The keypad of a surgical ceiling light, 600 a year, needs a rear half that closes its electronics, forms the back of the loop by which staff steer the lamp, and withstands disinfectant. From a datum at the middle of its rear face, the front half is 144 mm wide and 146 mm high with 13 mm corners and a top edge arched by 4 mm, has a 104 x 27 mm hand opening centred 33 mm below, and meets a 3 mm sponge gasket that should be squeezed to 1.8 mm, the joint's front side lying 12 mm forward. Screws of 3.5 mm pass from behind into the front half at 63 mm either side, 20 above and 12 below, and at 58 mm either side, 60 below; a steel plate behind has a 16 mm cable hole 20 mm right and 54 above, and an earth lug standing out of it between 23 and 40 mm above, also 20 right.

A hollow shell with a hand opening and six screw bosses, at 600 a year and this size, suits a small injection mould, and ABS is tough enough for a handle. Disinfectant is its weak spot: wipes with alcohol or quaternary ammonium can craze ABS where it is strained, as at the screws. Before the mould is cut, bent ABS test bars must outlast the hospitals' agents, or the shell must be moulded in a PC-PBT blend of a grade made for them. The model as yet names neither a material nor this test.

The shell is a tray with 2.5 mm walls and 2 degrees of draft, its rim 10.2 mm forward of the rear face. The hand opening has its own wall all round, so the loop is a closed channel and not an open rib. The rear edges are rounded by 3.5 mm for the fingers.

The six bosses rise 1.8 mm above the rim, through the gasket, and land on those of the front half. They set the squeeze, however hard the screws are driven. Their holes taper from 4 to 4.4 mm, so the core draws and the 3.5 mm screws pass freely.

A 16 mm hole lines up with the plate's cable hole. A 20 mm window clears the earth lug, which stays hidden inside. The plate ends only 2 mm above the cable hole, and laid bare on the rear face it would let disinfectant creep through both openings to the electronics. So a bead of neutral-cure silicone is laid on the rear face round each opening before the plate is screwed on, and what squeezes out at the plate's top edge is smoothed into the corner. It sticks to both faces, which a loose gasket would not, and the nearest screw is 55 mm from the cable hole. The silicone is an alkoxy grade, as oxime ones can attack the lug's copper and craze polycarbonate. The shell stays on the plate when the front half is taken off for repair.

CAD program (CadQuery, mm):

```python
"""Keypad back."""

import cadquery as cq

CORD_HOLE = 16
PAD_Z = -54
PAD_W = 144
PAD_H = 146
PAD_ARCH = 4
PAD_SPLIT = 12
PAD_WALL = 2.5
GRIP, GRIP_Y = (104, 27), -33
GASKET_GAP = 1.8
MOUNT_SCREWS = [(x, y) for x in (-63, 63) for y in (20, -12)]
GRIP_SCREWS = [(-58, -60), (58, -60)]
PAD_DUCT = (20, -PAD_Z, CORD_HOLE)
EARTH_WINDOW = (20, 31, 20)


def turned(*outline):
    """A body of revolution about z from (radius, z) corners."""
    return cq.Workplane("XZ").polyline(outline).close().revolve(360, (0, 0, 0), (0, 1, 0))


def keypad_outline(inset=0):
    x, y = PAD_W / 2 - inset, PAD_H / 2 - inset
    return (
        cq.Sketch()
        .segment((-x, y - PAD_ARCH), (-x, -y))
        .segment((-x, -y), (x, -y))
        .segment((x, -y), (x, y - PAD_ARCH))
        .arc((x, y - PAD_ARCH), (0, y), (-x, y - PAD_ARCH))
        .assemble()
        .vertices()
        .fillet(13 - inset)
        .reset()
    )


def keypad_body(inset=0):
    """The back half of the keypad from its rim down to its face, with the opening of the loop grip."""
    rim = PAD_SPLIT - GASKET_GAP
    depth = rim - inset
    grip = (
        cq.Sketch()
        .rect(GRIP[0] + 2 * inset, GRIP[1] + 2 * inset)
        .vertices()
        .fillet(5 + inset)
        .reset()
    )
    opening = (
        cq.Workplane("XY", origin=(0, GRIP_Y, rim))
        .placeSketch(grip)
        .extrude(-depth, taper=-2)
    )
    return (
        cq.Workplane("XY", origin=(0, 0, rim))
        .placeSketch(keypad_outline(inset))
        .extrude(-depth, taper=2)
        .cut(opening)
        .faces("<Z")
        .edges()
        .fillet(3.5 - inset)
    )


part = keypad_body().cut(keypad_body(PAD_WALL))

post = turned((0, PAD_WALL), (3.9, PAD_WALL), (3.7, PAD_SPLIT), (0, PAD_SPLIT))
bore = turned((0, 0), (2, 0), (2.2, PAD_SPLIT), (0, PAD_SPLIT))
for x, y in MOUNT_SCREWS + GRIP_SCREWS:
    part = part.union(post.translate((x, y, 0))).cut(bore.translate((x, y, 0)))

# A bead of neutral-cure silicone round each opening seals it to the plate
for x, y, d in (PAD_DUCT, EARTH_WINDOW):
    part = part.cut(cq.Workplane("XY").center(x, y).circle(d / 2).extrude(3))

result = part
```
